Something must stop a removable battery from rattling under a toy aircraft.
- The battery is a soft pouch, 20 mm wide with a flat top. It slides in horizontally from the tail, many times over.
- Above it, in the belly, is a pocket 9.4 mm wide and 16.8 mm long in the sliding direction.
- The pocket's roof slopes at 10°. The height from battery to roof is 2.5 mm at the nose end and 5.4 mm at the tail end.
- The part stays in the pocket when the battery is out.
- It presses the battery down with about 3 N and must not dent it or catch its edge.
- Quantity: 100,000 a year, for dry rooms.

A soft microcellular polyurethane foam gives about 3 N over a wide area and tolerates variation in the pouch. It comes as sheet with an adhesive back, so the part is one die-cut rectangle and sticks to the roof of the pocket.

At 8.6 x 15 mm it leaves 0.4 mm at each side of the pocket. Tilted by 10° it takes up 15 cos 10° + 4 sin 10° = 15.5 mm of the pocket's length, which leaves 1.3 mm for both ends together. The corners are rounded to 1 mm.

The thickness is 4.0 mm throughout, because the sloping roof does the shaping. At the tail end the foam hangs clear of the battery, so the incoming edge passes beneath it and meets the sloping face. At the nose end the foam is squeezed by about 1.4 mm, roughly a third of its thickness. Only the 8 mm or so nearest the nose bear on the battery, 8 x 8.6 = 69 mm², with a mean squeeze of 0.7 mm. For 3 N the sheet must therefore give 3 / 69 = 0.043 N/mm², or 43 kPa, when squeezed by 17.5%. Microcellular sheet is sold in that range; ordinary cushion foam, at 2 to 5 kPa, would press with only 0.1 to 0.3 N. The 3 N is an estimate to be tested on the chosen sheet.

The model, in FreeCAD:

```python
"""Cell pad. Soft microcellular PU foam that presses the battery down with about 3 N. It is drawn flat: X runs across the battery, Y along its slide, and the face at Z = PAD_T sticks to the pocket's sloping roof."""

import FreeCAD as App
import Part
from FreeCAD import Vector

PAD_W = 8.6
PAD_L = 15.0
PAD_T = 4.0
FOAM_CORNER = 1.0

pad = Part.makeBox(PAD_W, PAD_L, PAD_T, Vector(-PAD_W / 2, -PAD_L / 2, 0))
corners = [e for e in pad.Edges if abs(e.CenterOfMass.z - PAD_T / 2) < 1e-6]
pad = pad.makeFillet(FOAM_CORNER, corners)

result = pad
Part.show(result)
```
